- What it does: second reduction gear of a small servo, idling on the output shaft.
- Datum: top of the 3 mm boss that carries it.
- Shaft: 1.2 mm steel, pushed in from above after this gear is in place. The gear must wait centred on the boss until then. The shaft's 2 mm head rests on the gear at height 2.8.
- Driven at 5.9 mm centres by an acetal pinion: 9 teeth, module 0.25, 25°, shift +0.3, height -0.5 to 0.6. Ratio 4.33:1. Below it, a wheel's top face is at -0.5.
- Drives a PBT wheel at 5.9 mm centres: 30 teeth, module 0.3, 25°, shift -0.38, height 0.8 to 2.7. Ratio 3.33:1.
- Stall: 25 mN m, plus thrust from the output. Speed: 740 rpm.
- Greased; 200,000 a year; bores can't be reamed.

Torque is now 25 mN m, and the 9-tooth pinion passes it on at a radius of 1.36 mm: 25 / 1.36 = 18 N. That calls for a filled plastic. PA6-GF30 differs from both the acetal and the PBT it meshes with, and the gear is injection moulded with its bore to size.

The 39-tooth wheel is 0.9 mm thick. A seat 3.2 mm across and 0.3 mm deep in its underside drops over the boss and holds the gear roughly centred until the shaft arrives. The 1.23 mm bore has its lead-in at the top, where the shaft enters.

The pinion is 2.2 mm long and ends at the shaft's head, so thrust goes straight down through it into the boss. A shift of +0.55 thickens its teeth, and about 0.5 mm remains between root and bore. Three gate dimples lie outside the seat.

CAD program (CadQuery, mm):

```python
"""Second gear. Its origin is on the wheel's underside, 0.3 below the top of the boss."""

from math import acos, atan, cos, hypot, pi, radians, sin, tan
import cadquery as cq


class Gear:
    def __init__(self, teeth, module, pressure_angle, shift, addendum):
        self.teeth = teeth
        self.module = module
        self.pressure_angle = pressure_angle
        self.shift = shift
        self.addendum = addendum


LEAD_IN = 0.15
WELL_DEPTH = 0.7
SECOND_WHEEL = Gear(39, 0.25, 25, -0.68, 0.85)
SECOND_PINION = Gear(9, 0.3, 25, 0.55, 0.78)
BACKLASH, FLANK_DEPTH = 0.04, 0.75  # of each mesh; and how many modules a wheel's flank runs on under its shifted pitch circle
FIRST_FACE = 0.8
SECOND_FACE = 0.9
THIRD_FACE = 1.9
FACE_GAP = 0.2
RUNNING_PLAY = 0.03
THRUST_H = 0.1
JOURNAL_BOSS_D = 3
NEST_DEPTH = 0.3
GATES, GATE_CIRCLE_D, DIMPLE_D, DIMPLE_DEPTH = 3, 5.4, 1.2, 0.4
SHAFT_D = 1.2
SEAT_PLAY = 0.1
FIRST_Z = THRUST_H - WELL_DEPTH  # these heights count from the case's deck, 0.7 below the top of the boss
SECOND_Z = FIRST_Z + FIRST_FACE + FACE_GAP
THIRD_Z = SECOND_Z + SECOND_FACE + FACE_GAP
OUTPUT_Z = THIRD_Z + THIRD_FACE + FACE_GAP
SHAFT_Z = OUTPUT_Z - THRUST_H
SHAFT_BORE = SHAFT_D + RUNNING_PLAY


def polar(radius, angle):
    return radius * cos(angle), radius * sin(angle)


def tip_radius(gear):
    return gear.module * (gear.teeth / 2 + gear.shift + gear.addendum)


def gear_outline(gear):
    """Involute teeth, one on +x, with a full radius in each root. A pinion's flanks run down to its base circle."""
    teeth, module, alpha = gear.teeth, gear.module, radians(gear.pressure_angle)
    base, tip, pitch = module * teeth / 2 * cos(alpha), tip_radius(gear), 2 * pi / teeth
    foot = base if teeth < 17 else module * (teeth / 2 + gear.shift - FLANK_DEPTH)
    half_at_base = (pi / 2 + 2 * gear.shift * tan(alpha) - BACKLASH / 2 / module) / teeth + tan(alpha) - alpha
    low, high = tan(acos(base / foot)), tan(acos(base / tip))
    rolls = [low + (high - low) * k / 5 for k in range(6)]
    flank = [(base * hypot(1, roll), half_at_base - roll + atan(roll)) for roll in rolls]
    normal = pitch / 2 - half_at_base + low  # from the middle of the gap to where the foot's normal meets the base circle
    root = base * (1 / cos(normal) - tan(normal) + low)
    outline = cq.Workplane("XY").moveTo(*polar(foot, -flank[0][1]))
    for k in range(teeth):
        rising = [polar(radius, k * pitch - half) for radius, half in flank]
        falling = [polar(radius, k * pitch + half) for radius, half in reversed(flank)]
        outline = (
            outline.spline(rising[1:], includeCurrent=True)
            .threePointArc(polar(tip, k * pitch), falling[0])
            .spline(falling[1:], includeCurrent=True)
            .threePointArc(polar(root, (k + 0.5) * pitch), polar(foot, (k + 1) * pitch - flank[0][1]))
        )
    return outline.close()


def shallow_seat(d, depth):
    """A flat-floored seat, rising from z = 0, with a lead-in."""
    return (
        cq.Workplane("XZ")
        .polyline([(0, 0), (d / 2 + LEAD_IN, 0), (d / 2, LEAD_IN), (d / 2, depth), (0, depth)])
        .close()
        .revolve(360, (0, 0), (0, 1))
    )


def compound_gear(wheel, face, pinion, height, bore):
    """A wheel, with a gap on +x, and the next pinion on top of it; origin on the wheel's underside. The bore has a lead-in at the top."""
    upper = gear_outline(pinion).extrude(height - face).translate((0, 0, face))
    # The gate scars lie in dimples, where they can't rub
    dimples = (
        cq.Workplane("XY")
        .polarArray(GATE_CIRCLE_D / 2, 0, 360, GATES)
        .circle(DIMPLE_D / 2)
        .extrude(DIMPLE_DEPTH)
    )
    return (
        gear_outline(wheel)
        .extrude(face)
        .rotate((0, 0, 0), (0, 0, 1), 180 / wheel.teeth)
        .union(upper)
        .faces(">Z")
        .workplane(origin=(0, 0, 0))
        .cskHole(bore, bore - RUNNING_PLAY + 2 * LEAD_IN, 90)
        .cut(dimples)
    )


height = SHAFT_Z - SECOND_Z
gear = compound_gear(SECOND_WHEEL, SECOND_FACE, SECOND_PINION, height, SHAFT_BORE)
# It nests on the deck's boss until the output shaft goes through it
result = gear.cut(shallow_seat(JOURNAL_BOSS_D + 2 * SEAT_PLAY, NEST_DEPTH))
```
